- Passes a drive's torque to the toothed segment of an air flap, and limits the travel to ±76°.
- Datum: shaft axis, z = 0 at the shaft's shoulder, angles from one key.
- Shaft: 9 mm, narrowing 1° a side, 4.2 high, glass-filled nylon. Keys at 0° and 180° are 3.52 wide to radius 5.7, undercut to 5.1 below z 1.5. A third at 90° is 2.4 wide to radius 5.6.
- Flap segment: module 1.3, 20°, pitch line 21.45 mm from the axis, z 7.7 to 11.7; at mid-travel it meshes at −29°.
- Fixed stops, radius 12.5 to 14.5, up to z 4.2; at mid-travel their faces stand at 119° and −71°.
- The housing below is flat at z −0.3 out to radius 7.9, and from −71° to 119° (at mid-travel) out to radius 16. Elsewhere it rises to z 5.2.
- 0.9 Nm with the flap blocked; up to 85 °C.
- Pushed on by hand; 300,000 a year.

A 21.45 mm pitch radius at module 1.3 means 33 teeth to the circle. Fifteen of them span 14 pitches, or 153°, just enough for the 152° swing. Blocked, a tooth carries 42 N at the pitch line, or 39 N at its tip. It is deeper than a standard tooth: the tip stands 3.8 mm above a root 2.34 mm thick. The segment bears on 4 mm of its height, but by the root the load has spread over all 6.5 mm. That is 6 × 39 × 3.8/(6.5 × 2.34²) = 25 MPa, which acetal bears when hot, and acetal runs well on the segment.

The toothed disc starts at z 6.7, above the housing. It is a dish with a 2.4 mm web and a 1.3 mm rim, so no thick disc has to shrink in the mould. A hub reaches down to the shoulder.

Its bore follows the shaft's 1° taper and sits tight. Two fingers, about 1 mm thick, snap 0.45 mm under the main keys. Over 5.3 mm of length they strain about 2.4%, easy for acetal.

A lug under the dish is 38° wide. Centred between the stops, it leaves 76° each way. A shallow recess in the hub's end keeps the gate's stub off the shoulder. The dish also has a small round pad.

CAD program (CadQuery, mm):

```python
"""Black sector.

z = 0 lies 24.3 below the shaft's shoulder, which is at HUB_Z; x runs along the main keys.
KEY_ANGLE and STOP_ANGLE are counted from the line midway between the stops.
"""

from math import acos, cos, pi, radians, sin, tan
import cadquery as cq

DRAFT, SHUT_OFF = 0.7, 3  # on walls, and where the mould's steel shuts on steel
GAP = 0.1
BACKLASH = 0.1
KEY_ANGLE = -24  # at delivery, in the middle of the travel
SECTOR_TEETH = 33  # to the full circle
HUB_Z, HUB_R, SPIGOT_H, PLUG_T, SECTOR_BOTTOM, SECTOR_WEB, SECTOR_TOP = 24.3, 7.5, 4.4, 1.3, 31, 2.4, 39
BORE, KEY_W, KEYWAY_R, KEY_R = 9, 3.5, 6.3, 5.7
INDEX_W, INDEX_R, TAPER = 2.4, 5.6, 1  # a third key lets the sector on one way only, and the taper takes up all play
FINGER_W, FINGER_T, FINGER_BARB, KEY_NOTCH_H = 2.8, 1, 0.45, 1.5  # two fingers of the hub snap under the keys
GATE_W, GATE_H = 3, 0.6  # recess that keeps the gate's stub off the hub's seat
SWING = 76  # to each side, as far as the teeth reach: 14 pitches
LUG_R = (12.5, 14.5)
LUG_Z = 24.8
STOP_ANGLE = 95
PAD_AT, PAD_D = (-9, -9.4), 6  # round pad in the black sector's dish


def oblong(x0, x1, y0, y1, z0, z1, angle=DRAFT):
    """A block raised or sunk from z0 to z1, narrowing by the draft."""
    return (
        cq.Workplane("XY", origin=((x0 + x1) / 2, (y0 + y1) / 2, z0))
        .rect(x1 - x0, y1 - y0)
        .extrude(z1 - z0, taper=angle)
    )


def disc(d, z0, z1, angle=DRAFT, at=(0, 0)):
    """A round block raised or sunk from z0 to z1, narrowing by the draft."""
    return cq.Workplane("XY", origin=(*at, z0)).circle(d / 2).extrude(z1 - z0, taper=angle)


def tooth(m, z, root, tip, z0, z1):
    """One tooth on +x, 20 degrees pressure angle; its flanks are arcs through the involute."""
    alpha = radians(20)
    base = m * z / 2 * cos(alpha)

    def flank(r, side):
        roll = acos(min(base / r, 1))
        half = (pi / 2 - BACKLASH / 2) / z + tan(alpha) - alpha - tan(roll) + roll
        return r * cos(half), side * r * sin(half)

    start = max(base, root + m / 2)
    middle = (start + tip) / 2
    foot_x, foot_y = [c * (root - 0.5) / start for c in flank(start, 1)]
    return (
        cq.Workplane("XY", origin=(0, 0, z0))
        .moveTo(foot_x, -foot_y)
        .lineTo(*flank(start, -1))
        .threePointArc(flank(middle, -1), flank(tip, -1))
        .lineTo(*flank(tip, 1))
        .threePointArc(flank(middle, 1), flank(start, 1))
        .lineTo(foot_x, foot_y)
        .close()
        .extrude(z1 - z0)
    )


def stop_lug(start, end):
    """Part of a ring, between two angles."""
    corners = [(2 * LUG_R[1] * cos(radians(a)), 2 * LUG_R[1] * sin(radians(a))) for a in (start, end)]
    wedge = (
        cq.Workplane("XY", origin=(0, 0, SECTOR_BOTTOM))
        .polyline([(0, 0), *corners])
        .close()
        .extrude(LUG_Z - SECTOR_BOTTOM, taper=DRAFT)
    )
    return (
        disc(2 * LUG_R[1], SECTOR_BOTTOM, LUG_Z)
        .cut(disc(2 * LUG_R[0], SECTOR_BOTTOM, LUG_Z, -DRAFT))
        .intersect(wedge)
    )


def sector_bore():
    """The bore above the shaft's end, and the keyways down to the fingers' barbs."""
    catch, top = HUB_Z + KEY_NOTCH_H - GAP, SECTOR_BOTTOM + SECTOR_WEB
    grow = (top - catch) * tan(radians(DRAFT))
    key_x, key_y = KEYWAY_R + grow, KEY_W / 2 + grow  # at the top, where the keyways are widest
    barb = KEY_R - FINGER_BARB
    return (
        disc(BORE, catch, top, -DRAFT)
        .union(oblong(-key_x, key_x, -key_y, key_y, top, catch))
        .cut(oblong(-barb, barb, -BORE, BORE, catch, HUB_Z + SPIGOT_H, SHUT_OFF))
    )


def finger():
    barb, catch = KEY_R - FINGER_BARB, HUB_Z + KEY_NOTCH_H - GAP
    return (
        cq.Workplane("XZ")
        .polyline([(KEYWAY_R, SECTOR_BOTTOM), (KEYWAY_R, catch), (barb, catch), (barb, catch - 0.3),
                   (KEY_R + 0.2, HUB_Z + GAP), (HUB_R, HUB_Z + GAP), (HUB_R, SECTOR_BOTTOM)])
        .close()
        .extrude(FINGER_W, both=True)
        .intersect(oblong(0, KEYWAY_R + FINGER_T + GAP, -FINGER_W / 2, FINGER_W / 2, SECTOR_BOTTOM, HUB_Z))
    )


def sector(rim_r, rim_t, module, tip_r, teeth, first, teeth_top, swing):
    """A dished sector with its keyways along x; the teeth run anticlockwise from the first."""
    web_top, plug = SECTOR_BOTTOM + SECTOR_WEB, HUB_Z + SPIGOT_H
    body = (
        disc(2 * rim_r, SECTOR_BOTTOM, SECTOR_TOP)
        .cut(disc(2 * (rim_r - rim_t), SECTOR_TOP, web_top))
        .faces(">Z").edges().fillet(0.4)
        .faces("|Z").faces("<Z[1]").edges().fillet(0.6)
    )
    one_tooth = tooth(module, SECTOR_TEETH, rim_r, tip_r, SECTOR_BOTTOM, teeth_top).val()
    body = body.union(
        cq.Workplane("XY")
        .polarArray(0, first, 360 / SECTOR_TEETH, teeth, fill=False)
        .eachpoint(lambda loc: one_tooth.moved(loc))
    )

    # stop lug, hub and fingers
    body = body.union(stop_lug(swing - STOP_ANGLE - KEY_ANGLE, STOP_ANGLE - swing - KEY_ANGLE))
    hub = disc(2 * HUB_R, SECTOR_BOTTOM, HUB_Z).intersect(
        oblong(GAP - KEY_R, KEY_R - GAP, -BORE, BORE, SECTOR_BOTTOM, HUB_Z)
    )
    spigot = (
        disc(BORE, HUB_Z, plug, TAPER)
        .union(oblong(-KEYWAY_R, KEYWAY_R, -KEY_W / 2, KEY_W / 2, HUB_Z, plug, TAPER))
        .union(oblong(-INDEX_W / 2, INDEX_W / 2, 0, INDEX_R, HUB_Z, plug, TAPER))
    )
    return (
        body.union(hub)
        .cut(oblong(-GATE_W / 2, GATE_W / 2, -BORE, 0, HUB_Z, HUB_Z + GATE_H, 0))
        .cut(spigot)
        .union(finger())
        .union(finger().rotate((0, 0, 0), (0, 0, 1), 180))
        .cut(sector_bore())
        .union(disc(BORE + 0.2, plug, plug + PLUG_T, 0))
    )


result = sector(
    rim_r=19.2, rim_t=1.3, module=1.3, tip_r=23, teeth=15, first=-105.5, teeth_top=37.5, swing=SWING
).union(disc(PAD_D, SECTOR_BOTTOM, SECTOR_BOTTOM + SECTOR_WEB + 0.2, 0, PAD_AT))
```
